Background: the mast of a pallet stacker has two upright steel channels. At the foot of each, a support leg joins from the side, and the channel needs strengthening there.

Requirements:
- Strengthen at least the lowest 500 mm of the channel, on the face toward the forks.
- The channel is 119 mm deep with flanges 50 wide and 15 thick; that face is the outside of one flange.
- The leg's side is flush with the flange's free edge. It reaches 60 mm up from the channel's foot and should be joined too.
- Bending moment in the channel: 4.8 kN·m, in the plane of its depth.
- The fork carriage slides past 25 mm from the face.
- 600 pieces a year, all for indoor trucks.

Material does most good far from the channel's middle, so a flat bar goes straight onto the flange. It is S355, 50 × 20 mm: as wide as the flange, and 5 mm clear of the passing carriage.

The channel alone has a section modulus of about 83,000 mm³. With the bar it is about 110,000 on the weaker side, so the stress there falls from 58 to 44 MPa.

The foot is square and level with the channel's. The bar's edge lies against the leg, so one weld ties leg and bar together. The top is sawn at 45 degrees: 550 mm long against the channel and 530 on the outside, so the added section runs out over 20 mm instead of ending in a square step.

Stock bar, two saw cuts and two bevels make the piece. Its long edges are flush with the channel's, so a fillet weld has no ledge to sit on, and the section modulus above counts only if the bar is welded along its length. Both long edges on the channel's side therefore have a bevel of 5 mm at 45 degrees, as a groove for the weld. The leg covers the lowest 60 mm of one groove, so the bar is welded to the channel before the leg is joined, and the weld is ground flush there. The sawn ends are broken by 0.3 mm.

The part in CadQuery (millimetres):

```python
"""Doubler. Its foot is at z = 0 and the channel's face at x = 10; FRAME_Z and DOUBLER_TOP are heights above the floor."""

import math
import cadquery as cq

HEAVY = 20
EDGE_BREAK = 0.3  # on cut edges that a hand meets, before painting
FRAME_Z = 20
MAST_FLANGE = 50
DOUBLER_TOP, DOUBLER_MITRE = 560, 45
DOUBLER_GROOVE = 5  # bevel at 45 degrees, for the weld to the channel


def tan(degrees):
    return math.tan(math.radians(degrees))


length, rise = DOUBLER_TOP - FRAME_Z, HEAVY / 2 * tan(DOUBLER_MITRE)
doubler = (
    cq.Workplane("XZ")
    .polyline([(-HEAVY / 2, 0), (HEAVY / 2, 0), (HEAVY / 2, length + rise), (-HEAVY / 2, length - rise)])
    .close()
    .extrude(MAST_FLANGE / 2, both=True)
    .faces("<Z or >Z")
    .edges()
    .chamfer(EDGE_BREAK)  # the sawn ends; by hand, with a flap disc
)
grooves = (  # the grooves; the weld fills them to their ends
    cq.Workplane("XY")
    .pushPoints([(HEAVY / 2, side * MAST_FLANGE / 2) for side in (-1, 1)])
    .polygon(4, 2 * DOUBLER_GROOVE)
    .extrude(DOUBLER_TOP, both=True)
)
doubler = doubler.cut(grooves)

result = doubler
```
